- Stiffens and blunts the curved outer edge of a side bow, a 3 mm steel plate about 80 mm wide that guards a mower's engine.
- The bow's edge is an arc of 465 mm radius over 54 degrees. Datum: the arc's centre and the plate's inner face.
- The rim is welded to that inner face along the arc. The outer face must stay smooth.
- Load: branches and hands push the bow sideways, about 300 N.
- Outdoors, painted in a visible colour.
- 240 pieces a year, two for each machine.

A 3 mm plate 80 mm wide bends easily sideways. A strip standing on edge cures that: 28 × 2 mm has 2 × 28³ / 12 = 3,700 mm⁴ in that direction, about 20 times the plate's own 180.

The strip is laser-cut from 2 mm S235 and rolled to one radius. A constant curve needs no forming tool, and thin strip rolls easily.

Its outer radius is 462 mm, 3 mm inside the plate's edge. That step leaves room for a fillet weld and keeps the outer edge clean. It runs over 51 degrees, so it stops about 12 mm short of each end of the arc and the weld can be carried round the ends.

CAD program (build123d, mm):

```python
"""Bow rim."""

import math
from collections import namedtuple
from functools import cache
from build123d import *

WELD_NUT = {6: (10, 5, 2.8), 8: (14, 6.5, 7.5)}  # DIN 928: side, height, grams
LEDGE_Z = 375
PEDESTAL_Z = 500
TUBE = 35
FOOT_T = 5
FLANK_Y = 292
FLANK_Z = 540
FLANK_LEAN = 18
HOOP_FOOT_X, HOOP_KNEE, HOOP_TOP = 297, (265, 560), (279, 193, 703)
BRACE_POST, BRACE_TOP_Z = (-56, 441), 600
FRONT_HOOP_X, FRONT_HOOP_FOOT_Y, FRONT_HOOP_TOP = 630, 247, (166, 689)
COVER_REAR = (302, 690)
COVER_SLOPE = 2.6
RAIL_SIZE = (25, 8)
BOW = [(166, 586), [-30, 505], (-168, 345), (-141, 334), (-100, 388), (-55, 412), (238, 570), (240, 650, 3), (217, 622)]
BOW_RIM_W = 28
BOW_RIM_T = 2
UP = (0, 0, 1)
RIGHT = (0, -1, 0)
LEFT = (0, 1, 0)
AHEAD = (1, 0, 0)


def outline(points):
    """A face from corners (x, y), rounded corners (x, y, r) and points [x, y] that an arc passes through."""
    spots, runs = [Vector(p[0], p[1]) for p in points], []
    for k, p in enumerate(points):
        here = spots[k]
        if isinstance(p, list):
            runs.append((None, here, None))
        elif len(p) == 3:
            back, on = (spots[k - 1] - here).normalized(), (spots[(k + 1) % len(points)] - here).normalized()
            half = math.radians(back.get_angle(on)) / 2
            cut = p[2] / math.tan(half)
            runs.append((here + back * cut, here + (back + on).normalized() * (p[2] / math.sin(half) - p[2]), here + on * cut))
        else:
            runs.append((here, None, here))
    edges = []
    for k, (start, middle, end) in enumerate(runs):
        before, after = runs[k - 1][2], runs[(k + 1) % len(runs)][0]
        if middle is not None:
            edges.append(Edge.make_three_point_arc(before if start is None else start, middle, after if end is None else end))
        if end is not None and after is not None and (after - end).length > 1e-6:
            edges.append(Edge.make_line(end, after))
    face = Face(Wire(edges))
    return face if face.normal_at().Z > 0 else -face


def turned(profile):
    """The half section (radius, z) of a round piece, to be revolved about z."""
    return Plane.XZ * outline(profile)


def onto(plane, points):
    """Side-view points, carried across onto a leaning plane."""
    out = []
    for p in points:
        seen = Vector(p[0], 0, p[1])
        local = plane.to_local_coords(seen + Vector(LEFT) * ((plane.origin - seen).dot(plane.z_dir) / plane.z_dir.Y))
        out.append(type(p)((local.X, local.Y, *p[2:])))
    return out


def across(v):
    return Vector(v.X, -v.Y, v.Z)


Member = namedtuple("Member", "start end up start_cut end_cut")  # a length of tube: its centre line, and the normals of its two saw cuts


def member_plane(member):
    along = (member.end - member.start).normalized()
    return Plane(member.start, along, member.up - along * member.up.dot(along))


def mitre(a, b, c):
    return ((b - a).normalized() + (c - b).normalized()).normalized()


FLANK = Plane((0, -FLANK_Y, FLANK_Z), AHEAD, Vector(RIGHT).rotate(Axis.X, -FLANK_LEAN))
COVER_PLANE = Plane((COVER_REAR[0], 0, COVER_REAR[1]), Vector(AHEAD).rotate(Axis.Y, COVER_SLOPE), Vector(UP).rotate(Axis.Y, COVER_SLOPE))
FOOT_TOP = LEDGE_Z + FOOT_T


def on_flank(x, z):
    """A point on the centre line of a tube whose outer face lies in the flank."""
    inner = FLANK.offset(-TUBE / 2)
    return inner.from_local_coords(onto(inner, [(x, z)])[0])


def hoop_members():
    foot, knee = on_flank(HOOP_FOOT_X, FOOT_TOP), on_flank(*HOOP_KNEE)
    corner = Vector(HOOP_TOP[0], -HOOP_TOP[1], HOOP_TOP[2] - TUBE / 2)
    lower = Member(foot, knee, FLANK.z_dir, Vector(UP), mitre(foot, knee, corner))
    upper = Member(knee, corner, Vector(AHEAD).cross(corner - knee).normalized(), lower.end_cut, mitre(knee, corner, across(corner)))
    top = Member(corner, across(corner), Vector(UP), upper.end_cut, across(upper.end_cut))
    base, elbow = on_flank(BRACE_POST[0], FOOT_TOP), on_flank(*BRACE_POST)
    aim_at, face = knee + (corner - knee) * ((BRACE_TOP_Z - knee.Z) / (corner.Z - knee.Z)), member_plane(upper).y_dir
    post = Member(base, elbow, FLANK.z_dir, Vector(UP), mitre(base, elbow, aim_at))
    way = (aim_at - elbow).normalized()
    brace = Member(elbow, aim_at - way * (TUBE / 2 / abs(way.dot(face))), FLANK.z_dir, post.end_cut, face)
    low, high = Vector(FRONT_HOOP_X, -FRONT_HOOP_FOOT_Y, PEDESTAL_Z + FOOT_T), Vector(FRONT_HOOP_X, -FRONT_HOOP_TOP[0], FRONT_HOOP_TOP[1] - TUBE / 2)
    leg = Member(low, high, Vector(AHEAD), Vector(UP), mitre(low, high, across(high)))
    bar = Member(high, across(high), Vector(AHEAD), leg.end_cut, across(leg.end_cut))
    under = COVER_PLANE.offset(-RAIL_SIZE[1] / 2).origin
    ends = [under + COVER_PLANE.x_dir * ((x - under.X) / COVER_PLANE.x_dir.X) for x in (HOOP_TOP[0] + TUBE / 2, FRONT_HOOP_X - TUBE / 2)]
    return lower, upper, top, post, brace, leg, bar, Member(*ends, Vector(UP), Vector(AHEAD), Vector(AHEAD))


LOWER_LEG, UPPER_LEG, HOOP_BAR, POST, BRACE, FRONT_LEG, FRONT_BAR, RAIL = hoop_members()
BOW_PLANE = member_plane(BRACE).offset(-TUBE / 2 - WELD_NUT[6][1])
BOW_ARC = Edge.make_three_point_arc(*[tuple(p) for p in onto(BOW_PLANE, BOW[:3])])
BOW_RIM_R, BOW_RIM_TURN = BOW_ARC.radius - 3, math.degrees(BOW_ARC.length / BOW_ARC.radius) - 3


@cache
def make_bow_rim():
    with BuildPart() as rim:
        revolve(turned([(BOW_RIM_R - BOW_RIM_T, 0), (BOW_RIM_R, 0), (BOW_RIM_R, BOW_RIM_W), (BOW_RIM_R - BOW_RIM_T, BOW_RIM_W)]), Axis.Z, BOW_RIM_TURN)
    return rim.part


result = make_bow_rim()
```
